The robot's battery slides in from the side and needs a bay to lie in. Take the middle of the bay's underside as the datum, with y along the battery's travel.

The bay rests on two frame rails, each 25 mm wide, at y = ±58. It is fixed at x = ±62 over each rail by screws that need 5.5 mm holes. The battery is 172 mm wide, 444 long over its ledges and 115 high, weighs 11 kg, and rides on two slide strips with its base 14 mm above the datum. A hold-down at each end is fixed by two M5 screws at x = ±22, y = ±238; their nuts must stay in the bay.

Frame members pass overhead at 131 mm. Allow for threefold jolts. The wheels throw wet grit at the bay's flanks. 120 a year.

Beyond the rails the bay hangs free for about 177 mm at each side of the vehicle. In a threefold jolt the hold-down at each end pulls up with 162 N, 167 mm out from the rail. A flat 2 mm sheet would bend by nearly 30 mm there. Bent up into a channel, the same sheet is stiff, and its flanks keep the grit off the battery.

It is 5052-H32 aluminium, which bends well and stands the wet bare. Laser and brake make it without tools of its own.

Inside it is 184 mm wide, 6 mm clear of the battery on each side. The flanks are 126 mm high, 5 under the members above. The length of 496 mm takes the hold-downs' screws, with 10 mm left to the edge. Four 5.5 mm holes sit over the rails. Four of 6.4 mm take M5 clinch nuts, which stay put when the hold-downs come off.

The model, in build123d:

```python
"""Battery tray."""

from functools import cache
from build123d import *

CLEAR = {3: 3.4, 4: 4.5, 5: 5.5, 6: 6.6, 8: 9}  # ISO 273 medium
RAIL_Y = 58
BAY_T, BAY_X, BAY_Y, BAY_H = 2, 92, 248, 126
RUNNER_X = 62
STOP_SCREW_X = 22
STOP_SCREW_Y = 238
CLINCH_HOLE = 6.4


def grid(length, width):
    return [(x * length / 2, y * width / 2) for x in (-1, 1) for y in (-1, 1)]


def rounded(*corners):
    """A face through (x, y) corners; a third number rounds that corner."""
    face = Face(Wire.make_polygon([c[:2] for c in corners]))
    for x, y, radius in (c for c in corners if len(c) > 2):
        face = face.fillet_2d(radius, [face.vertices().sort_by_distance((x, y, 0))[0]])
    return face if face.normal_at().Z > 0 else -face


def strip(path, t, radius):
    """The section of a bent sheet about its middle line, with an inside radius at each bend."""
    spots = [Vector(*p) for p in path]
    ways = [(b - a).normalized() for a, b in zip(spots, spots[1:])]
    sides = {1: [], -1: []}
    for spot, before, after in zip(spots, [ways[0], *ways], [*ways, ways[-1]]):
        mitre, turn = Vector(0, 0, 1).cross(before + after) / (1 + before.dot(after)), before.cross(after).Z
        for side, corners in sides.items():
            corners.append((*tuple(spot + mitre * side * t / 2)[:2], *([radius + t * (turn * side < 0)] if abs(turn) > 1e-6 else [])))
    return rounded(*sides[1], *reversed(sides[-1]))


RUNNER_SCREWS = grid(2 * RUNNER_X, 2 * RAIL_Y)
BAY_PATH = [(side * (BAY_X + BAY_T / 2), z) for side, z in ((-1, BAY_H), (-1, BAY_T / 2), (1, BAY_T / 2), (1, BAY_H))]


@cache
def make_battery_tray():
    with BuildPart() as bay:
        extrude(Plane.XZ * strip(BAY_PATH, BAY_T, BAY_T), BAY_Y, both=True)
        with Locations(*RUNNER_SCREWS):
            Hole(CLEAR[5] / 2)
        with Locations(*grid(2 * STOP_SCREW_X, 2 * STOP_SCREW_Y)):
            Hole(CLINCH_HOLE / 2)
    return bay.part


result = make_battery_tray()
```
